- Output arm of a miniature helicopter servo: turns the shaft's rotation into the push of a rod.
- Shaft: steel serration of 15 teeth, 3.4 mm over the tips and 3.0 at the roots, 2.8 long up to its flat end. At mid travel one tooth points along the case, and the arm must stand 12 degrees from it.
- The housing's top lies 3.4 mm below the shaft's end; the arm sweeps over it.
- Fastener: M2 x 4 screw into the shaft's end, over a washer 4.5 across and 0.3 thick. At least 2.5 mm of thread must engage.
- Rod: ball stud with a 1.0 mm shank and a collar or nut 2.6 across, 7 mm from the axis. It needs a flat seat on both faces.
- Up to 20 N sideways at the stud, 0.142 N m at the shaft.
- Owners replace it outdoors. 30,000 a year, plus spares.

Glass-filled nylon, PA6-GF30, is stiff enough for the rod's load and light, and one injection moulding includes the serration.

- The serrated bore is 2.7 mm deep. About 2.1 mm of it bears fully, so 0.142 N m presses the tooth flanks at some 14 MPa.
- Above the bore a 1.0 mm roof seats on the shaft's end, and the screw clamps it there. With the washer, 2.7 mm of thread engages.
- The hub is 5.1 mm across, which leaves about 0.8 mm round the serration. Its underside clears the housing by 0.7 mm.
- The arm tapers in plan, and its underside rises to a 1.1 mm tip, because bending falls toward the stud. A pocket in the arm, between hub and stud, keeps the wall even.
- The stud's hole is 1.1 mm, with a 2.8 mm flat seat underneath. The shank bears 20/(1.0 x 1.1) = 18 MPa.
- The serration is turned by half a tooth, which gives the 12 degrees.

The part in build123d (millimetres):

```python
"""Horn. One-hole arm along +x, flat on top, its underside rising to the tip. Origin: middle of the hub's underside."""

import math
from build123d import *

EDGE_R = 0.3
BLEND_R = 0.15
DRAFT = 0.5
WALL = 0.6
LEAD_IN = 0.15
SPLINE_D, SPLINE_ROOT, SPLINE_TEETH = 3.4, 3.0, 15  # the servo's own serration, which its horn shares
SHAFT_TOP = 12.0
HORN_Z, HORN_H, HORN_HUB_D = 9.3, 3.0, 5.1
HORN_R, HORN_HOLE = 7.0, 1.1
HORN_L, HORN_TAPER, HORN_TIP_R, HORN_TIP_T = 8.6, 7, 1.3, 1.1
COLLAR_D, COLLAR_H, COLLAR_ROOT_R = 4.8, 0.7, 0.1
POCKET_W, POCKET_FROM, POCKET_TO = 2.0, 2.7, 4.8
STUD_SEAT_D = 2.8  # a flat seat under the arm for the ball stud's collar or nut
HORN_ANGLE = 180 / SPLINE_TEETH  # at the centre of its travel the horn stands half a tooth off the case's axis
SCREW_HOLE = 2.2
UP = (Align.CENTER, Align.CENTER, Align.MIN)


def level(z, x=0):
    return Plane(origin=(x, 0, z))


def polar(r, degrees):
    return Vector(r, 0).rotate(Axis.Z, degrees)


def spline_outline(tooth_at):
    """The output's serration, as on the shaft and in the horn."""
    step, edges = 360 / SPLINE_TEETH, []
    for middle in (tooth_at + k * step for k in range(SPLINE_TEETH)):
        land = [polar(SPLINE_D / 2, middle + part * step) for part in (-0.15, 0, 0.15)]
        root = [polar(SPLINE_ROOT / 2, middle + part * step) for part in (0.35, 0.5, 0.65)]
        edges += [Edge.make_three_point_arc(*land), Edge.make_line(land[2], root[0]), Edge.make_three_point_arc(*root), Edge.make_line(root[2], polar(SPLINE_D / 2, middle + 0.85 * step))]
    return Face(Wire(edges))


def rims(part, z, d, x=0):
    """The round edges of that diameter at height z, about the upright line at x."""
    return [e for e in part.edges().filter_by(GeomType.CIRCLE) if (e.arc_center - Vector(x, 0, z)).length < 0.001 and abs(2 * e.radius - d) < 0.06]


def flats(part, z):
    return part.faces().filter_by(Plane.XY).filter_by_position(Axis.Z, z - 0.001, z + 0.001)


hub = HORN_HUB_D / 2
touch = polar(hub, 90 - HORN_TAPER)
tip = touch.Y - (HORN_L - touch.X) * math.tan(math.radians(HORN_TAPER))
with BuildPart() as horn:
    with BuildSketch(level(HORN_H)) as arm:
        with BuildLine():
            ThreePointArc(touch, (-hub, 0), (touch.X, -touch.Y))
            Polyline((touch.X, -touch.Y), (HORN_L, -tip), (HORN_L, tip), touch)
        make_face()
        fillet(arm.vertices().group_by(Axis.X)[-1], HORN_TIP_R)
    extrude(amount=HORN_H, dir=(0, 0, -1), taper=DRAFT)
    with BuildSketch(Plane.XZ):
        Polygon((hub / 2, 0), (2 * HORN_R, 0), (2 * HORN_R, HORN_H - HORN_TIP_T), (HORN_R, HORN_H - HORN_TIP_T), align=None)
    extrude(amount=hub, both=True, mode=Mode.SUBTRACT)
    with Locations((0, 0, HORN_H)):
        Cylinder(COLLAR_D / 2, COLLAR_H, align=UP)
    fillet(rims(horn, HORN_H + COLLAR_H, COLLAR_D), BLEND_R)
    fillet(rims(horn, HORN_H, COLLAR_D), COLLAR_ROOT_R)
    with BuildSketch(level(0, (POCKET_FROM + POCKET_TO) / 2)):  # cored out
        RectangleRounded(POCKET_TO - POCKET_FROM, POCKET_W, WALL)
    extrude(amount=HORN_H - HORN_TIP_T, mode=Mode.SUBTRACT)
    fillet(flats(horn, HORN_H - HORN_TIP_T).sort_by(Axis.X)[0].edges(), EDGE_R)
    extrude(spline_outline(-HORN_ANGLE), SHAFT_TOP - HORN_Z, mode=Mode.SUBTRACT)
    Cone(SPLINE_D / 2 + LEAD_IN, SPLINE_ROOT / 2 - LEAD_IN, (SPLINE_D - SPLINE_ROOT) / 2 + 2 * LEAD_IN, align=UP, mode=Mode.SUBTRACT)
    Hole(SCREW_HOLE / 2)
    with Locations((HORN_R, 0)):
        Cylinder(STUD_SEAT_D / 2, HORN_H - HORN_TIP_T, align=UP, mode=Mode.SUBTRACT)
        Hole(HORN_HOLE / 2)

result = horn.part
```
